A heater's fan is a stamping of 1.5 mm aluminium, too thin to sit on a shaft by itself. This part joins the two. Distances are from the fan's rear face, which looks at the motor.

1. Shaft: 12.7 mm, ending 2.5 mm ahead of that face, with a flat 1 mm deep along its last 25 mm.
2. Fan: a 17 mm hole with six round notches, 2 mm in diameter, centred on its edge. The joint is permanent.
3. The motor's face is 32.5 mm behind. Within that length, stay inside 60 mm diameter, clear of the slots at the blade roots.
4. Running torque: at most 150 W at 3,400 rpm, or 0.42 Nm, with frequent starts.
5. The blade tips, 91 mm out, may wobble by 1 mm at most.
6. The fan must come off the shaft for service.
7. Damp, dusty air. Yearly need: 60,000.

Thin aluminium needs a broad seat and a positive drive. I turn a 25 mm collar, 13 mm long, from mild steel S235 and plate it with zinc against damp.

A 17 mm spigot passes through the fan and is staked over it. The steel flows into the six notches and forms a lip 20 mm across and 1 mm high. The notches carry the torque, about 8 N each, so the joint does not rely on friction.

The bore is reamed to 12.75 mm, 0.05 mm over the shaft. Along the full 15.5 mm, that play tilts the blade tips by 0.3 mm at most.

An M6 set screw at the middle of the collar bears on the shaft's flat, and undoing it frees the fan. The wall there is 6 mm thick, which gives the screw about six turns of thread.

The part in CadQuery (millimetres):

```python
"""Fan hub."""

import cadquery as cq

FAN_T = 1.5
FAN_BLADES = 6
HUB_D, HUB_L, HUB_BORE, HUB_SPIGOT, HUB_NOTCH, HUB_LIP = 25, 13, 12.75, 17, 2, (20, 1)


def rod(d, z0, z1):
    return cq.Workplane("XY", origin=(0, 0, z0)).circle(d / 2).extrude(z1 - z0)


def fan_bore():
    """The fan's hole; staking drives the hub into its notches."""
    return (
        cq.Workplane("XY")
        .circle(HUB_SPIGOT / 2)
        .extrude(-FAN_T)
        .polarArray(HUB_SPIGOT / 2, 0, 360, FAN_BLADES)
        .circle(HUB_NOTCH / 2)
        .extrude(-FAN_T)
    )


staked = True

# The fan lies under z = 0; the lip is staked over it.
lip, high = HUB_LIP
p = rod(HUB_D, -FAN_T - HUB_L, -FAN_T)
if staked:
    p = p.union(fan_bore()).union(rod(lip, 0, high))
else:
    moved = high * (lip**2 - HUB_BORE**2) + FAN_T * FAN_BLADES * HUB_NOTCH**2 / 2
    p = p.union(rod(HUB_SPIGOT, -FAN_T, round(moved / (HUB_SPIGOT**2 - HUB_BORE**2), 2)))
p = p.cut(rod(HUB_BORE, -2 * HUB_L, 2 * HUB_L))

# M6 set screw
screw = cq.Workplane("XZ", origin=(0, 0, -FAN_T - HUB_L / 2)).circle(6 / 2).extrude(-HUB_D)

result = p.cut(screw)
```
